A light fence steadies the upper layers of a stack of packs and is set to height by hand. It rides on an upright size 25 rail with two ball blocks, 170 mm apart; take the lower block's centre as datum. Each block is 48 by 84 mm, with four M6 threads on a 35 mm square, 8 mm deep. The piece wanted joins the blocks and carries two level bars, 10 mm thick and 100 high. Their back faces lie in a plane 35 mm in front of the rail's middle, and their lower edges are at −37 and 118. Each has screw holes 12 mm from its edges. A hand lever with a 32 mm long M8 stud must press on the rail's top, 18 mm below the blocks' faces. Along its middle the rail has 11 mm wide screw holes, 60 mm apart. The packs push the fence's tip with 20 N, 874 mm out. Twenty a year.

A flat plate across both blocks is enough: laser-cut mild steel, 70 by 260 mm. Its height runs from −37 to 223, so the two bars get a seat over their full height.

The thickness is 12 mm. A 20 mm long M6 screw then reaches 8 mm into the blocks, the full depth of their threads, and would bottom if the plate were a little thin. So each screw needs a 1.6 mm washer under its head, which leaves 6.4 mm in the thread. The thickness also leaves 3 mm of steel on each side of the M6 threads in the front edge, where the bars are screwed on at −25, 51, 130 and 206.

That edge is a narrow seat. As the laser leaves it, it can be 0.1 mm out of square over the 12 mm, which puts the fence's tip 7 mm out of line. So it must be cut with 1 mm to spare and milled square to size before it is drilled. The tip's 20 N makes 17.5 Nm, and with 6 mm of lever on two screws each one pulls with 1.5 kN. M6 holds that, but the fence must not be used as a handle.

The lever's M8 thread is midway between the blocks, at 85. Its stud passes through the plate and reaches the rail 30 mm below the outer face. Over one of the rail's screw holes it finds no seat; the fence must then be set 10 mm higher or lower.

A plain plate can't be screwed to anything. So this one has eight 6.6 mm holes for the blocks' screws, 17.5 mm to each side of the rail's middle, at −17.5, 17.5, 152.5 and 187.5. It also has the four M6 threads in the front edge, 12 mm deep and midway in the thickness, and the lever's M8 thread, right through on the rail's middle.

CAD program (build123d, mm):

```python
"""Fence slide."""

from collections import defaultdict
from functools import cache
from math import radians, tan
from build123d import *

X, Y, Z = Vector(1, 0, 0), Vector(0, 1, 0), Vector(0, 0, 1)  # x: from the rail's middle to the front, y: up, z: out from the rail
CUT = Mode.SUBTRACT
PITCH = {4: 0.7, 5: 0.8, 6: 1, 8: 1.25, 10: 1.5, 12: 1.75, 16: 2, 20: 2.5, 32: 1.5}
BLOCK_H = 40
FENCE_SLIDE = (70, (1415, 1675), 12)


def across(axis, at):
    """The sketch plane square to an axis; its two sizes are the other axes, in the order x, y, z."""
    return Plane.YZ.offset(at) if axis == X else Plane.XZ.offset(-at) if axis == Y else Plane.XY.offset(at)


def pm(half, middle=0):
    return (middle - half, middle + half)


def rect(u0, u1, v0, v1, r=0, mode=Mode.ADD):
    with Locations(((u0 + u1) / 2, (v0 + v1) / 2)):
        if r:
            RectangleRounded(abs(u1 - u0), abs(v1 - v0), r, mode=mode)
        else:
            Rectangle(abs(u1 - u0), abs(v1 - v0), mode=mode)


def screw_holes(piece):
    """Drills the holes that HOLES lists for a piece; threads are drawn at their full diameter."""
    drills = []
    for mouth, inward, d, depth, thread in HOLES[piece]:
        profile = [(0, 0), (d / 2, 0), (d / 2, depth), (0, depth)]
        if thread == "blind":
            core, bottom = (d - PITCH[d]) / 2, depth + 3 * PITCH[d]
            profile[3:] = [(core, depth), (core, bottom), (0, bottom + core / tan(radians(59)))]
        drills.append(Plane(mouth, z_dir=inward).location * Solid.revolve(Plane.XZ * Face(Wire.make_polygon(profile)), 360, Axis.Z))
    if drills:
        add(drills, mode=CUT)


@cache
def make_fence_slide():
    """Carries the fence's two bars on two rail blocks.

    The lower block's centre is at y = 1452, and the blocks' faces are at z = 40.
    """
    with BuildPart() as part:
        width, ends, thick = FENCE_SLIDE
        with BuildSketch(across(Z, BLOCK_H)):
            rect(*pm(width / 2), *ends, 2)
        extrude(amount=thick, dir=Z)
        screw_holes("Fence slide")
    return part.part


LOW_BLOCK_Y, OUTER_FACE = 1452, BLOCK_H + FENCE_SLIDE[2]
HOLES = defaultdict(list)
HOLES["Fence slide"] += [  # mouth, way in, diameter, depth, thread
    # The blocks' screws, the bars' screws in the front edge, and the lever
    *[((x, LOW_BLOCK_Y + y, OUTER_FACE), -Z, 6.6, FENCE_SLIDE[2], None) for x in pm(17.5) for y in (-17.5, 17.5, 152.5, 187.5)],
    *[((FENCE_SLIDE[0] / 2, LOW_BLOCK_Y + y, BLOCK_H + FENCE_SLIDE[2] / 2), -X, 6, 12, "blind") for y in (-25, 51, 130, 206)],
    ((0, LOW_BLOCK_Y + 85, OUTER_FACE), -Z, 8, FENCE_SLIDE[2], "through"),
]

result = make_fence_slide()
```
